The body of a four-jaw lathe chuck, 254 mm across, carries all the other parts on a D1-3 spindle nose (53.975 mm taper, 7.125° a side, 92 mm flange) and passes 45 mm bar. Below its front face, four jaws at 90° are 34.94 mm wide and 25 mm deep, grooved in each flank from 4.97 to 14.53 mm down to a 23.2 mm waist; each meets a 25.4 mm radial screw at 30 mm depth, held by a 30 mm plug from the back at 75 mm radius, with an M8 keeper at 96 mm. Three M10 x 1 studs on a 70.66 mm circle, with M6 lock screws 11 mm away at 108.3° to the stud's radius, a 31.5 mm label and an M10 lifting eye complete its neighbours; a jaw can push outwards with 40 kN, 35 mm ahead of the face, at up to 2,000 rpm, and 600 bodies are needed a year.

The jaws' tipping load settles the material. With 46 mm of rib to hold a jaw, 40 kN at the tip puts about 480 MPa into the root of a guide rib, too much for grey iron. I use 42CrMo4, sand cast, with hardened and ground ways.

- **Slots:** 35 mm wide, with ribs 9.5 mm high and 26.5 mm apart. They are open at both ends for a T-slot cutter.
- **Screw bores:** 25.5 mm. The slot floor lies 4.6 mm above the screw's axis, so the opening is 23.8 mm wide and the screw can't lift out.
- **Thickness:** 79 mm, which leaves 36 mm of hole behind each screw bore to hold the thrust plug.
- **Mount:** taper and flat seat are cut into a 110 mm hub, wider than the spindle flange.
- **Pockets:** eight, 32 mm deep with 5° of draft, cast without cores. They save 2.1 kg.
- **Face:** seven rings, 12.7 mm apart, for setting the jaws by eye.

CAD program (CadQuery, mm):

```python
"""Body."""

from math import asin, atan2, cos, degrees, hypot, radians, sin, tan
import cadquery as cq

BODY_R = 127
BORE_R = 25.4
BACK_Z = -79
FACE_CHAMFER = 2.5
EDGE_CHAMFER, LEAD_IN = 1, 0.5
JAWS = 4
RING_RADII = [38.1 + 12.7 * k for k in range(7)]
RING_DEPTH = 0.5
SLOT_W = 35
SLOT_Z = -25.4
RIB_GAP = 26.5
RIB_TOP, RIB_BOTTOM = -5, -14.5
SCREW_Z = -30
SCREW_BORE = 25.5
RECESS_D, RECESS_DEPTH = 32, 1.5
RECESS_AT, RECESS_ANGLE = 102, 65
POCKET_D, POCKET_DEPTH = 40, 32  # cast lightening pockets
POCKET_AT, POCKET_ANGLE = 90, 28  # one each side of every slot
POCKET_DRAFT, POCKET_FILLET = 5, 8
EYE_D, EYE_DEPTH, EYE_SEAT_D, EYE_SEAT_DEPTH = 10, 20, 26, 1  # M10 for a DIN 580 lifting eye
EYE_ANGLE, EYE_Z = 225, -36  # in the rim, over the centre of mass
SEAT_Z, SEAT_R = -85, 55  # hub for the 92 mm spindle flange
SPINDLE_D, TAPER_ANGLE = 53.975, 7.125
TAPER_D = SPINDLE_D - 0.006  # the seat stands 0.02 to 0.05 off the flange until the cams draw it home
TAPER_L = (TAPER_D / 2 - BORE_R) / tan(radians(TAPER_ANGLE))
STUDS = 3
STUD_CIRCLE = 70.66
STUD_THREAD = 10
STUD_CBORE, STUD_CBORE_DEPTH, STUD_TAP_DEPTH = 14.6, 7, 25
CAM_OFFSET = 11.1  # the cam lies on a radius that passes so far from the stud
CAM_ANGLE = degrees(asin(2 * CAM_OFFSET / STUD_CIRCLE))
LOCK_D = 6
LOCK_OFFSET = 11
LOCK_CBORE, LOCK_TAP_DEPTH = 10.5, 21
LOCK_X = STUD_CIRCLE / 2 + LOCK_OFFSET * cos(radians(90 + CAM_ANGLE))
LOCK_Y = LOCK_OFFSET * sin(radians(90 + CAM_ANGLE))
FORK_AT = 75
FORK_HOLE = 30
KEEPER_D = 8
KEEPER_OFFSET = 21
KEEPER_CBORE, KEEPER_CBORE_DEPTH, KEEPER_TAP_DEPTH = 17, 7, 21.5
NOSE_L = 9
GRIP_TO = 69
MARK_R = 1.5  # limit marks in the ribs, which a jaw uncovers when it is too far out to grip
MARK_AT = GRIP_TO + NOSE_L + MARK_R
SLOTS = [360 / JAWS * k for k in range(JAWS)]


def from_back(z):
    """The workplane at level z, facing the spindle; its y runs along -Y."""
    return cq.Workplane(cq.Plane(origin=(0, 0, z), xDir=(1, 0, 0), normal=(0, 0, -1)))


def on_rim(angle, z):
    """The workplane that touches the rim at this angle and level, facing outwards."""
    x, y = cos(radians(angle)), sin(radians(angle))
    return cq.Workplane(cq.Plane(origin=(BODY_R * x, BODY_R * y, z), xDir=(0, 0, 1), normal=(x, y, 0)))


def on_taper(depth):
    """Radius and z of the taper socket, so far under the seat."""
    return TAPER_D / 2 - depth * tan(radians(TAPER_ANGLE)), SEAT_Z + depth


def lightening_pocket():
    """The room of one cast pocket, from the back face."""
    slope = tan(radians(POCKET_DRAFT))
    cone = cq.Solid.makeCone(
        POCKET_D / 2, POCKET_D / 2 - POCKET_DEPTH * slope, POCKET_DEPTH,
        cq.Vector(POCKET_AT, 0, BACK_Z), cq.Vector(0, 0, 1),
    )
    return cq.Workplane(obj=cone).edges(">Z").fillet(POCKET_FILLET)


# Disc with hub, bore, D1-3 taper and setting rings
body = (
    cq.Workplane("XZ")
    .polyline([
        (BORE_R, 0), on_taper(TAPER_L), on_taper(LEAD_IN),
        (TAPER_D / 2 + LEAD_IN, SEAT_Z), (SEAT_R - EDGE_CHAMFER, SEAT_Z),
        (SEAT_R, SEAT_Z + EDGE_CHAMFER), (SEAT_R, BACK_Z), (BODY_R - EDGE_CHAMFER, BACK_Z),
        (BODY_R, BACK_Z + EDGE_CHAMFER), (BODY_R, -FACE_CHAMFER), (BODY_R - FACE_CHAMFER, 0),
    ])
    .close()
    .revolve(360, (0, 0, 0), (0, 1, 0))
)
rings = (
    cq.Workplane("XZ")
    .pushPoints([(r, 0) for r in RING_RADII])
    .polygon(4, 2 * RING_DEPTH)
    .revolve(360, (0, 0, 0), (0, 1, 0))
)
body = body.cut(rings)

# Ribbed jaw slots, each opening into its screw bore, with lead-ins and limit marks
ribs = (
    cq.Workplane("YZ")
    .center(0, (RIB_TOP + RIB_BOTTOM) / 2)
    .rarray(SLOT_W, 1, 2, 1)
    .rect(SLOT_W - RIB_GAP, RIB_TOP - RIB_BOTTOM)
    .extrude(BODY_R + 1)
)
screw_bore = cq.Workplane("YZ").center(0, SCREW_Z).circle(SCREW_BORE / 2).extrude(BODY_R + 1)
jaw_slot = (
    cq.Workplane("YZ")
    .rect(SLOT_W, -2 * SLOT_Z)
    .extrude(BODY_R + 1)
    .cut(ribs)
    .union(screw_bore)
)
for angle in SLOTS:
    body = body.cut(jaw_slot.rotate((0, 0, 0), (0, 0, 1), angle))
body = (
    body.edges("%CIRCLE")
    .filter(lambda e: e.radius() > SEAT_R and RIB_BOTTOM - 1 < e.Center().z < RIB_TOP + 1)
    .chamfer(LEAD_IN)
)
for angle in SLOTS:
    body = (
        body.copyWorkplane(on_rim(angle, SCREW_Z))
        .cskHole(SCREW_BORE, SCREW_BORE + 2 * EDGE_CHAMFER, 90, 2 * EDGE_CHAMFER)
        .copyWorkplane(cq.Workplane("XY").transformed(rotate=(0, 0, angle)))
        .pushPoints([(MARK_AT, RIB_GAP / 2), (MARK_AT, -RIB_GAP / 2)])
        .hole(2 * MARK_R, 1 - RIB_BOTTOM)
    )
body = (
    body.copyWorkplane(cq.Workplane("XY"))
    .pushPoints([(RECESS_AT * cos(radians(RECESS_ANGLE)), RECESS_AT * sin(radians(RECESS_ANGLE)))])
    .hole(RECESS_D, RECESS_DEPTH)
)

# Lifting thread, pockets, fork holes and the holes of the mount
body = body.copyWorkplane(on_rim(EYE_ANGLE, EYE_Z)).cboreHole(EYE_D, EYE_SEAT_D, EYE_SEAT_DEPTH, EYE_DEPTH)
pocket = lightening_pocket()
for angle in SLOTS:
    for side in (1, -1):
        body = body.cut(pocket.rotate((0, 0, 0), (0, 0, 1), angle + side * POCKET_ANGLE))
body = (
    body.copyWorkplane(from_back(BACK_Z))
    .polarArray(FORK_AT, 0, 360, JAWS)
    .cskHole(FORK_HOLE, FORK_HOLE + 2 * LEAD_IN, 90, SLOT_Z + 1 - BACK_Z)
    .polarArray(FORK_AT + KEEPER_OFFSET, 0, 360, JAWS)
    .cboreHole(KEEPER_D, KEEPER_CBORE, KEEPER_CBORE_DEPTH, KEEPER_TAP_DEPTH)
    .copyWorkplane(from_back(SEAT_Z))
    .polarArray(STUD_CIRCLE / 2, 0, 360, STUDS)
    .cboreHole(STUD_THREAD, STUD_CBORE, STUD_CBORE_DEPTH, STUD_TAP_DEPTH)
    .polarArray(hypot(LOCK_X, LOCK_Y), -degrees(atan2(LOCK_Y, LOCK_X)), 360, STUDS)
    .cboreHole(LOCK_D, LOCK_CBORE, STUD_CBORE_DEPTH, LOCK_TAP_DEPTH)
)

result = body
```
